We need the piece that closes the guide of a sliding steel bar, 7.96 mm wide (y) and 7.94 mm high (z), in an air-driven gate. Take the bar's axis and the guide's middle as datum. The cap seats on a flat shelf at y = 4 mm, which forms the guide's fourth side. The shelf has M4 threads at x = -4.5 and M3 threads at x = 4.5, all at z = ±7.5, and locates 2.5 mm dowels at x = 0, z = -7.5 and 9. A fixed wall stands at x = -11, and the housing's front is at x = 11. The neighbouring housing is 24 mm high and its side lies at y = -9.5. A front plate takes M3 screws at y = -6.75, z = ±8.75, which enter 3.5 to 4.5 mm and are tightened to 0.8 N m. The bar presses with 41 N at the front mouth and 29 N near the rear, sliding at up to 1 m/s, greased, indoors. Make 800 a year.

An open channel can be milled to close limits where a closed square hole cannot, so the cap carries three sides of the guide. Joint face, channel and dowel seats are cut in one set-up from 6061-T6. Hard anodising then gives the steel bar a hard running surface.

The channel is 8 mm square, which leaves about 0.04 mm of play after coating. A 6 mm pocket in its floor stores grease between the two places where the bar bears, and the mouth is chamfered so that it does not scrape the grease off.

The cap stops 0.2 mm short of the rear wall, so the dowels alone place it. Their uneven heights let it fit one way only.

The front screws clash with the front plate's threads. Their low heads are sunk 6.5 mm deep, against 4.5 mm for the rear pair, so that a plate screw can pass above them. That still leaves less than 3 mm of full thread, about 2.5 mm. At 0.8 N m a screw pulls with about 1.3 kN, and so short a thread in 6061-T6 strips at about 2.9 kN. It holds, but the plate's screws must not be tightened further.

CAD program (build123d, mm):

```python
"""Guide cap. Its origin lies on the slide's axis, in the middle of the guide."""

import math
from build123d import *

M3 = (3, 0.5)
WIDTH, HEIGHT = 19, 24
CYLINDER_L, GUIDE_L = 38, 22
LENGTH = CYLINDER_L + GUIDE_L
EDGE = 0.4  # chamfer on outside edges
LEAD = 0.3  # lead-in at fits and threads
SEAM = 0.2  # gap between the guide cap and the cylinder part
CHANNEL = 8
SHELF_Y = CHANNEL / 2
RUN_OUT = 0.6  # drilled beyond a blind reamed hole
GUIDE_X = CYLINDER_L + GUIDE_L / 2
SCREW_PITCH_X, SCREW_PITCH_Z = 9, 15
SCREW_XS = [GUIDE_X + side * SCREW_PITCH_X / 2 for side in (-1, 1)]
SCREW_ZS = [side * SCREW_PITCH_Z / 2 for side in (-1, 1)]
SCREW_CLEAR = 4.3
COUNTERBORE_D, COUNTERBORE_DEPTH = 7.3, 4.5
LOW_HEAD_H = 2
LOW_CLEAR, LOW_BORE_D, LOW_BORE_DEPTH = 3.4, 5.8, COUNTERBORE_DEPTH + LOW_HEAD_H
DOWEL_D = 2.5
DOWEL_SEAT = 5.5  # how deep it sits in the cap
DOWEL_ZS = [-7.5, 9]  # uneven, so that the cap fits one way only
DOWEL_PRESS = 0.02
GREASE_D, GREASE_DEPTH = 6, 0.4
MOUTH_EDGE = 0.2  # chamfer round the channel's mouth
FRONT_PITCH_Y, CORNER_PITCH_Z = 13.5, 17.5
CORNER_ZS = [side * CORNER_PITCH_Z / 2 for side in (-1, 1)]
FRONT_DRILL_L = LENGTH - SCREW_XS[1]
DRILL_POINT = 140
DOWN = (Align.CENTER, Align.CENTER, Align.MAX)


def pilot(d):
    """The drill that goes ahead of a reamer."""
    return round(0.95 * d - 0.01, 1)


def point_length(d):
    """The length of a drill's point."""
    return d / 2 / math.tan(math.radians(DRILL_POINT / 2))


def side_plane(y, out):
    """A plane across Y that looks toward out * Y."""
    return Plane((0, y, 0), x_dir=(1, 0, 0), z_dir=(0, out, 0))


def side_points(xs, zs, out):
    """A grid of places on such a plane."""
    return [(x, -out * z) for x in xs for z in zs]


def turned(outline):
    """A solid of revolution about Z, from (radius, z) corners."""
    with BuildPart() as solid:
        with BuildSketch(Plane.XZ) as half:
            Polygon(*outline, align=None)
        revolve(half.sketch, axis=Axis.Z)
    return solid.part


def hole_tool(d, depth, drill_d=None, drill_depth=None, point=True):
    """A hole down from z = 0: d to its depth with a lead-in, then the drill's run-out and point."""
    r, drill_r = d / 2, (drill_d or d) / 2
    bottom = drill_depth or depth
    outline = [(0, 0), (r + LEAD, 0), (r, -LEAD), (r, -depth)]
    if drill_d:
        outline += [(drill_r, -depth), (drill_r, -bottom)]
    return turned([*outline, (0, -bottom - point * point_length(2 * drill_r))])


xs = [x - GUIDE_X for x in SCREW_XS]
dowel_seat = hole_tool(DOWEL_D - DOWEL_PRESS, DOWEL_SEAT, pilot(DOWEL_D), DOWEL_SEAT + RUN_OUT)
front_thread = hole_tool(M3[0], FRONT_DRILL_L, point=False)
with BuildPart() as cap:
    with BuildSketch(side_plane(SHELF_Y, -1)) as outline:
        with Locations((GUIDE_L / 2, 0)):
            Rectangle(GUIDE_L - SEAM, HEIGHT, align=(Align.MAX, Align.CENTER))
        chamfer(outline.vertices(), EDGE)
    extrude(amount=WIDTH / 2 + SHELF_Y)
    chamfer(cap.faces().sort_by(Axis.Y)[0].edges(), EDGE)
    # Channel for the slide, with a lead-in on both lips, a chamfer round its mouth and a grease pocket in its floor
    with BuildSketch(Plane.YZ):
        Rectangle(CHANNEL, CHANNEL)
        with Locations((SHELF_Y, -CHANNEL / 2), (SHELF_Y, CHANNEL / 2)):
            Rectangle(LEAD * math.sqrt(2), LEAD * math.sqrt(2), rotation=45)
    extrude(amount=GUIDE_L / 2, both=True, mode=Mode.SUBTRACT)
    with BuildSketch(Plane.YZ.offset(GUIDE_L / 2 - MOUTH_EDGE)):
        with Locations((-CHANNEL / 2, 0)):
            Rectangle(2 * CHANNEL, CHANNEL, align=(Align.MIN, Align.CENTER))
    extrude(amount=MOUTH_EDGE, taper=-45, mode=Mode.SUBTRACT)
    with Locations(side_plane(-CHANNEL / 2, 1)):
        Cylinder(GREASE_D / 2, GREASE_DEPTH, align=DOWN, mode=Mode.SUBTRACT)
    # Screw, dowel and front holes
    with Locations(side_plane(-WIDTH / 2, -1)):
        with Locations(*side_points(xs[:1], SCREW_ZS, -1)):
            CounterBoreHole(SCREW_CLEAR / 2, COUNTERBORE_D / 2, COUNTERBORE_DEPTH)
        with Locations(*side_points(xs[1:], SCREW_ZS, -1)):
            CounterBoreHole(LOW_CLEAR / 2, LOW_BORE_D / 2, LOW_BORE_DEPTH)
            Hole(COUNTERBORE_D / 2, COUNTERBORE_DEPTH)
    with Locations(side_plane(SHELF_Y, 1)), Locations(*side_points([0], DOWEL_ZS, 1)):
        add(dowel_seat, mode=Mode.SUBTRACT)
    with Locations(Plane.YZ.offset(GUIDE_L / 2)), Locations(*[(-FRONT_PITCH_Y / 2, z) for z in CORNER_ZS]):
        add(front_thread, mode=Mode.SUBTRACT)

result = cap.part
```
